- Takes up the play behind a plastic slide pad between two telescoping square tubes.
- Nominal gap between the tubes' walls: 9 mm. The pad is 8 mm thick. The tubes vary, and the pads wear.
- Datum: the pad's middle. The pad is 96 mm wide and 120 mm long, and carries its load on a 22 mm strip along each long edge.
- Two M10 screws hold the pad, both 37 mm to one side of the middle and 45 mm fore and aft.
- Load: up to about 18 kN on one pad, an estimate.
- Rain and grease; bare metal is rubbed whenever the pad is changed.
- Eight places per machine: 1,200 a year.

With 1 mm to fill, I choose 0.8 mm sheet. It leaves 0.2 mm for sliding at a nominal tube, and further shims can be stacked where the gap is wider or a pad has worn.

Stainless 304 needs no coating, which would add an uncertain thickness and rub off. The laser cuts it flat, with no tooling.

The outline matches the pad, 96 × 120 mm, so both loaded strips are backed along their full length: 18,000 N / (2 × 22 × 120 mm²) is about 3.4 MPa. The 52 × 90 mm window removes metal only between the strips. The two short sides keep it one piece that can't be fitted half missing.

Two 10.3 mm holes let the pad's own screws hold the shim, so it can't creep out as the tubes slide.

CAD program (CadQuery, mm):

```python
"""Pad shim."""

import cadquery as cq

SIDES = (-1, 1)
PAD = (96, 120, 8)
PAD_RAIL = 22
PAD_SHIM = 0.8
PAD_PEGS = [((PAD[0] - PAD_RAIL) / 2, s * 45) for s in SIDES]


def pad_frame(t):
    u, v = PAD[0] / 2 - PAD_RAIL, PAD[1] / 2 - 15
    window = cq.Workplane("XY").rect(2 * u, 2 * v).extrude(t).edges("|Z").fillet(8)
    return (
        cq.Workplane("XY")
        .rect(*PAD[:2])
        .extrude(t)
        .edges("|Z")
        .fillet(5)
        .cut(window)
        .faces(">Z")
        .workplane(origin=(0, 0, t))
        .pushPoints(PAD_PEGS)
        .hole(10.3)
    )


def make_pad_shim():
    """One or more lie behind each pad, and take up the tubes' tolerance and the wear."""
    return pad_frame(PAD_SHIM)


result = make_pad_shim()
```
